- Joins the second guide column of a band saw to the cast-iron vise bed.
- Column: steel tube, 115 mm outside and 75 inside, standing upright. Its end can be tapped.
- Seat: a milled pad on the bed, 132 wide and 146 deep, with the column's axis about in its middle. The pad can be tapped.
- The column's lower end must stand 17 above the pad.
- The column has to be aligned with another one, 855 away, when the bed is built. If taken off later, it must return to exactly that place.
- Tilting moment: about 1.8 kN m. This is half of what the frame's weight (2.7 kN m) and the cutting pull (1.0 kN m) put on both columns, which a beam ties at the top.
- Coolant and chips reach it. 300 are needed each year.

With only 132 mm of seat, the foot is a block of C45, 130 square and 20 thick, milled so that sole and recess are parallel. A recess of 115, 3 deep, centres the column and sets its end at 17.

Six M10 screws come up from below on a circle of 95, the middle of the tube's wall. Their heads are sunk 10.5, so the sole lies flat. This leaves 6.5 mm under each head. The most loaded screw pulls with about 12.6 kN (2 x 1.8 kN m / (6 x 47.5 mm)), which shears that ring at 39 N/mm² (12,600 / (π x 16 x 6.5)).

Four more M10 screws, 104 apart in the corners, hold the foot to the bed. Their heads clear the column by 8 mm.

The screws' holes have play for aligning. Two 6 mm dowel holes are then reamed through foot and bed together, and bring the foot back to the same place after any removal. Both lie 36 behind the column's axis, 57 to either side, so the foot fits only one way round. If they lay opposite each other about the axis, it would also fit half a turn round. The column would then be off by twice any error in the holes' centring, and any lean of the foot would be reversed. The bed's designer is asked to show the bed's two holes in the same places.

The model, in build123d:

```python
"""Square column foot."""

from build123d import *

X, Y, Z = Vector(1, 0, 0), Vector(0, 1, 0), Vector(0, 0, 1)
CUT = Mode.SUBTRACT


def about(size, middle=0):
    """The two ends of a size that is centred on middle."""
    return middle - size / 2, middle + size / 2


def grid(xs, ys, zs):
    """Every point that the given values of x, y and z make."""
    xs, ys, zs = (v if isinstance(v, (list, tuple, range)) else [v] for v in (xs, ys, zs))
    return [Vector(x, y, z) for x in xs for y in ys for z in zs]


def circle(d, count, z, start=45):
    """Points on a pitch circle about z."""
    return [Vector(d / 2, 0, z).rotate(Axis.Z, start + 360 * k / count) for k in range(count)]


def moved(points, shift):
    return [Vector(p) + Vector(shift) for p in points]


def at(point, way=Z, across=None):
    """The place of a piece whose z points along way and whose x points across."""
    return Plane(point, across or (Y if abs(way.X) > 0.9 else X), way).location


CLEAR = {4: 4.5, 5: 5.5, 6: 6.6, 8: 9, 10: 11, 12: 13.5, 16: 17.5, 20: 21}
COLUMN_D = 115
COLUMN_TAPS = circle(95, 6, 0, 0)
COLUMN_FOOT_T = 20
COLUMN_RECESS = 3
COLUMN_SCREW_SEAT = 10.5
SQUARE_FOOT_HOLES = grid(about(104), about(104), COLUMN_FOOT_T)
SQUARE_FOOT_DOWELS = [Vector(s * 57, -36, 0) for s in (1, -1)]  # both behind the axis, so that the foot fits only one way round


def rods(d, starts, way, length, mode=Mode.ADD):
    with Locations(*[at(p, way) for p in starts]):
        Cylinder(d / 2, length, align=(Align.CENTER, Align.CENTER, Align.MIN), mode=mode)


def holes(d, starts, way, depth):
    rods(d, starts, way, depth, CUT)


def hole(d, start, way, depth):
    rods(d, [start], way, depth, CUT)


def prism(axis, corners, span, mode=Mode.ADD):
    """An outline extruded along "x" (corners y, z), "y" (x, z) or "z" (x, y). A corner's third number is its radius."""
    plane, way = {"x": (Plane.YZ, X), "y": (Plane.XZ, Y), "z": (Plane.XY, Z)}[axis]
    with BuildSketch(Plane(way * span[0], plane.x_dir, plane.z_dir)) as outline:
        Polygon(*[c[:2] for c in corners], align=None)
        for u, v, radius in (c for c in corners if len(c) == 3):
            fillet(outline.vertices().sort_by_distance((u, v, 0))[0], radius)
    extrude(outline.sketch, span[1] - span[0], dir=way, mode=mode)


def oblong(u, v, *radius):
    """A rectangle, with round corners if a radius is given."""
    return [(u[0], v[0], *radius), (u[1], v[0], *radius), (u[1], v[1], *radius), (u[0], v[1], *radius)]


def column_seat(screws):
    seats = moved(COLUMN_TAPS, Z * COLUMN_SCREW_SEAT)
    hole(COLUMN_D, (0, 0, COLUMN_FOOT_T), -Z, COLUMN_RECESS)
    holes(CLEAR[10], seats, Z, COLUMN_FOOT_T)
    holes(17, seats, -Z, COLUMN_FOOT_T)
    holes(CLEAR[10], screws, -Z, COLUMN_FOOT_T)


with BuildPart() as p:
    prism("z", oblong(about(130), about(130), 6), (0, COLUMN_FOOT_T))
    column_seat(SQUARE_FOOT_HOLES)
    holes(6, SQUARE_FOOT_DOWELS, Z, COLUMN_FOOT_T)

result = p.part
```
